- Closes the top of a robot's round body, 355 mm across, and carries a tray on four tubes. 15 a year.
- Datum: robot's axis and floor; front is −y.
- The body's wall ends at z 178, with a locating lip 3 mm high, 348 mm across. Screws come up at radius 165, at 20, 55, 125 and 160° either side of the front.
- Top surface at z 250.
- Tubes: 12 mm, at x ±156, y ±39, ending in flanges at z 222, with M10 studs reaching 11 mm lower. A 16 × 1 mm steel shim lies each side of what they clamp.
- Scanner at y −112: 40 mm head, shoulder at z 243, with a 2 mm foam ring, 49 mm across, to be squeezed to 1.4. Its bracket hangs at x ±36, y −112 ±15, z 235.
- Loads: 150 N down; 10 N horizontally, from any side, at z 541.
- Coffee drips from above; 15 W of heat inside, from a computer below the deck whose ports face the rear.

The tubes decide this part. A 10 N push at z 541 gives 2.9 N m at the deck, or about 19 N up and down in each tube. Each tube's end therefore stands 28 mm deep in a 22 mm socket, tied to the wall by a 10 mm rib and to its neighbour by a 3 mm web. The stud clamps a 4 mm floor between its shims; the inner one slides in through a side slot. Even 150 N on one tube presses the floor with only 1.3 MPa.

Sockets, ribs and bosses come in one PA12 powder print with a 3 mm skin, printed on edge and sealed with clear paint against coffee.

Drips meet three barriers. O-ring grooves surround the tubes at z 244. The 60 mm scanner opening has a floor at z 244.4 that squeezes the foam and passes only the head. Ten rear vents slope outward at 45°, so water runs off while heat leaves.

Screw bosses take melted-in M3 inserts, since the deck comes off for service.

The part in FreeCAD (millimetres):

```python
"""Deck."""

import math
import FreeCAD as App
import Part
from FreeCAD import Vector

WALL = 2.5
DRUM_R, SHELL = 177.5, 3
DRUM_SEAM_Z = 178
DECK_Z = 250
DECK_SCREW_R, DECK_SCREWS = 165, (20, 55, 125, 160)
SEAM_BREAK = 0.6
LIP = 3
VENTS = range(132, 229, 6)
VENT_W = 4
SCANNER_Y = 112
SCANNER_TOP = 280
SCANNER_HEAD_D = 40
SCANNER_H = 70
SCANNER_SHOULDER = 33
SCANNER_Z = SCANNER_TOP - SCANNER_H
OPENING_Y, OPENING_D = 104, 60
SEAL_D = 49
SEAL_GAP = 1.4
BRACKET_SCREWS, BRACKET_Z = (36, 15), 235
TUBE_X, TUBE_Y, TUBE_D = 156, 39, 12
TUBE_L = 260
TUBE_Z = 224
PLUG_FLANGE = 2
PLUG_THREAD = 10
SOCKET_D, SOCKET_PLAY, SOCKET_FLOOR = 22, 0.3, 4
RING_GROOVE = (16, 3.4)
RING_Z = DECK_Z - 6
INSERT_M3 = (4, 6)
SHIM_D = 16
SHIM_T = 1


def polar(radius, bearing):
    return radius * math.sin(math.radians(bearing)), -radius * math.cos(math.radians(bearing))


def ring_of(radius, bearings):
    """Places at these bearings, left and right."""
    return [polar(radius, side * bearing) for bearing in bearings for side in (1, -1)]


def four(x, y, centre=(0, 0)):
    return [(centre[0] + a * x, centre[1] + b * y) for a in (1, -1) for b in (1, -1)]


def turned_to(shape, *bearings):
    """Repeats what is drawn at the front at each of these bearings."""
    return [shape.rotated(Vector(0, 0, 0), Vector(0, 0, 1), bearing) for bearing in bearings]


TUBES = four(TUBE_X, TUBE_Y)


def shim_way(x, y):
    """The way that the slot for a tube's inner shim opens, in degrees from +x."""
    return math.degrees(math.atan2(math.copysign(1, y), -math.copysign(1, x)))


def rods(d, z0, z1, places=((0, 0),)):
    return [Part.makeCylinder(d / 2, abs(z1 - z0), Vector(x, y, min(z0, z1))) for x, y in places]


def block(xs, ys, zs):
    size = [abs(b - a) for a, b in (xs, ys, zs)]
    return Part.makeBox(*size, Vector(min(xs), min(ys), min(zs)))


def span(middle, half):
    return middle - half, middle + half


def lead_in(d, z, way, places=((0, 0),), size=0.5):
    """Chamfers the mouths at z of holes that run up (way 1) or down (-1) from there."""
    return [Part.makeCone(d / 2 + size, d / 2, size, Vector(x, y, z), Vector(0, 0, way)) for x, y in places]


def rim(solid, z):
    """The edges of a cylinder's end at z."""
    return [e for e in solid.Edges if abs(e.CenterOfMass.z - z) < 0.01]


def hood(z0, z1):
    """A flat top with its wall, open below."""
    outer = Part.makeCylinder(DRUM_R, z1 - z0, Vector(0, 0, z0))
    outer = outer.makeFillet(1, rim(outer, z1))
    outer = outer.makeChamfer(SEAM_BREAK, rim(outer, z0))
    inner = Part.makeCylinder(DRUM_R - SHELL, z1 - SHELL - z0, Vector(0, 0, z0))
    inner = inner.makeFillet(2, rim(inner, z1 - SHELL))
    return outer.cut(inner)


def tube_sockets(body, mouth, way, skin=SHELL):
    """Four sockets that run up (way 1) or down (-1) from mouth. Each floor is clamped between two shims, of which the inner slides in by a slot. The ribs begin behind the skin"""
    seat = (TUBE_Z + TUBE_L if way > 0 else TUBE_Z) + way * (PLUG_FLANGE + SHIM_T)
    inside, end = mouth + way * skin, seat + way * SOCKET_FLOOR
    body = body.fuse(rods(SOCKET_D, mouth, end, TUBES)).removeSplitter()
    bearing, radius = math.degrees(math.atan2(TUBE_X, TUBE_Y)), math.hypot(TUBE_X, TUBE_Y)
    rib = block(span(0, 5), (-radius, 1 - DRUM_R), (inside, end))
    ribs = turned_to(rib, bearing, -bearing, 180 - bearing, bearing - 180)
    for side in (1, -1):
        ribs.append(block(span(side * TUBE_X, 1.5), span(0, TUBE_Y), (inside, seat)))
    body = body.fuse(ribs).removeSplitter()
    body = body.cut(rods(TUBE_D + SOCKET_PLAY, mouth, seat, TUBES))
    body = body.cut(lead_in(TUBE_D + SOCKET_PLAY, mouth, way, TUBES))
    body = body.cut(rods(PLUG_THREAD + 0.5, seat, end, TUBES))
    slot, half = (seat, seat - way * (SHIM_T + 0.5)), SHIM_D / 2 + 0.2
    body = body.cut(rods(2 * half, *slot, TUBES))
    way_in = block((0, SOCKET_D / 2 + 1), span(0, half), slot)
    return body.cut([
        way_in.rotated(Vector(0, 0, 0), Vector(0, 0, 1), shim_way(x, y)).translated(Vector(x, y, 0))
        for x, y in TUBES
    ])


def vents(z0, z1, bearings):
    """Slots whose head and sill fall outward at 45 degrees, so that what runs down the wall stays outside"""
    outside, inside = -DRUM_R - 1, SHELL + 1 - DRUM_R
    rise = inside - outside
    corners = [(outside, z0 - 1), (inside, z0 - 1 + rise), (inside, z1 - 1 + rise), (outside, z1 - 1)]
    points = [Vector(-VENT_W / 2, y, z) for y, z in corners]
    slot = Part.Face(Part.makePolygon(points + points[:1])).extrude(Vector(VENT_W, 0, 0))
    return turned_to(slot, *bearings)


under, screws, hangers = DECK_Z - SHELL, ring_of(DECK_SCREW_R, DECK_SCREWS), four(*BRACKET_SCREWS, (0, -SCANNER_Y))
deck = hood(DRUM_SEAM_Z, DECK_Z)

# Ribs and bosses
ribs = []
for way in (1, -1):
    ribs.append(block(span(0, TUBE_X), span(way * TUBE_Y, 1), (under - 14, under)))
    ribs.append(block(span(way * 50, 1), span(0, 168), (under - 10, under)))
deck = deck.fuse(ribs).removeSplitter()
bosses = rods(9, DRUM_SEAM_Z, DRUM_SEAM_Z + 16, screws)
rib = block(span(0, 1.25), (-DECK_SCREW_R, 1 - DRUM_R), (DRUM_SEAM_Z + LIP + 1, DRUM_SEAM_Z + 26))
bosses += turned_to(rib, *DECK_SCREWS, *(-bearing for bearing in DECK_SCREWS))
deck = deck.fuse(bosses).removeSplitter()
deck = deck.cut(rods(INSERT_M3[0], DRUM_SEAM_Z, DRUM_SEAM_Z + INSERT_M3[1] + 2, screws))
deck = deck.fuse(rods(9, BRACKET_Z, under, hangers)).removeSplitter()
deck = deck.cut(rods(INSERT_M3[0], BRACKET_Z, BRACKET_Z + INSERT_M3[1] + 2, hangers))
deck = tube_sockets(deck, DECK_Z, -1)
deck = deck.cut(rods(RING_GROOVE[0], *span(RING_Z, RING_GROOVE[1] / 2), TUBES))
deck = deck.cut(rods(OPENING_D, under, DECK_Z, [(0, -OPENING_Y)]))

# The opening has a floor, which only the scanner's head passes, and which squeezes its seal
floor = SCANNER_Z + SCANNER_SHOULDER + SEAL_GAP
deck = deck.fuse(rods(OPENING_D + 2 * WALL, floor, under, [(0, -OPENING_Y)])).removeSplitter()
deck = deck.fuse(rods(SEAL_D + 4, floor, under, [(0, -SCANNER_Y)])).removeSplitter()
deck = deck.cut(rods(SCANNER_HEAD_D + 1, floor, under, [(0, -SCANNER_Y)]))
deck = deck.cut(lead_in(SCANNER_HEAD_D + 1, floor, 1, [(0, -SCANNER_Y)], 0.3))

# Vents, but none over the computer's ports
deck = deck.cut(vents(DRUM_SEAM_Z + 32, DECK_Z - 16, [bearing for bearing in VENTS if abs(bearing - 180) > 20]))

result = deck.removeSplitter()
Part.show(result)
```
